A plough blade's carrier, an 8 mm steel plate, turns on a fixed deck below it. Two equal bushes hold it down: it turns about one, and the other runs in a curved slot 50 mm away and stops it at 25° each way. 400 a year.

- An M12 bolt passes through each bush and a 12.5 mm hole in the 5 mm deck, and is fully tightened. The plate must still turn by hand.
- Hole and slot in the plate are cut to suit the bush.
- Side load: up to 10.2 kN on each bush, when the blade stands at its 25° stop and its trailing corner strikes something: a push of 900 N, 564 mm to the side of the pivot, is held by the second bush at only 50 mm.
- Lift: about 10 kN for an instant when the blade springs back. This is an estimate.
- Room: a lock housing of 12 mm radius stands 38 mm from the nearer bush's centre.
- Grit, salt and frost; moved a few times a day.

The bolt must be tight and the plate free, so the bush takes the clamping and stands on the deck. Its body is 8.4 mm long, which leaves the 8 mm plate 0.4 mm of play, enough for paint and some grit.

The body is 20 mm across. A side load of 10.2 kN on 20 × 8 mm is 64 MPa, and there is a 3.75 mm wall round the 12.5 mm bore. The fillet under an M12 head may be up to 13.7 mm across, so on a sharp 12.5 mm edge the head might not seat flat. The bore's upper edge therefore has a chamfer of 0.6 mm × 45°, which opens it to 13.7 mm.

The flange keeps the plate down. At 36 mm across it overlaps the edges of hole and slot by nearly 8 mm and stays clear of the lock housing. It is 4 mm thick. Under 10 kN its root sees about 240 MPa in bending, too much for mild steel, so the bush is C45.

Turning suits the shape: body and bore come from the bar in one set-up, and the flange is faced and the bore's upper edge chamfered in a second. Zinc plating delays rust in salt, but grit wears it off where the plate rubs, so body and flange must also be kept greased for the plate to go on turning.

The part in FreeCAD (millimetres):

```python
"""Swivel bush."""

import FreeCAD as App
import Part
from FreeCAD import Vector

HEAVY = 8
LEAD = 0.5  # lead-in chamfer
HEAD_CHAMFER = 0.6  # clears the fillet under the bolt's head
SWIVEL_T = HEAVY
SWIVEL_BUSH_D, SWIVEL_BUSH_FLANGE_D, SWIVEL_BUSH_FLANGE_T, SWIVEL_PLAY, SWIVEL_BOLT_HOLE = 20, 36, 4, 0.4, 12.5


def turned(*profile):
    """The solid turned about z from the half section through (diameter, z)."""
    points = [Vector(d / 2, 0, z) for d, z in profile]
    section = Part.Face(Part.makePolygon(points + points[:1]))
    return section.revolve(Vector(0, 0, 0), Vector(0, 0, 1), 360)


body = SWIVEL_T + SWIVEL_PLAY
top, bore = body + SWIVEL_BUSH_FLANGE_T, SWIVEL_BOLT_HOLE
bush = turned((bore, 0), (SWIVEL_BUSH_D - 2 * LEAD, 0), (SWIVEL_BUSH_D, LEAD), (SWIVEL_BUSH_D, body), (SWIVEL_BUSH_FLANGE_D, body),
              (SWIVEL_BUSH_FLANGE_D, top - LEAD), (SWIVEL_BUSH_FLANGE_D - 2 * LEAD, top), (bore + 2 * HEAD_CHAMFER, top), (bore, top - HEAD_CHAMFER))

result = bush
Part.show(result)
```
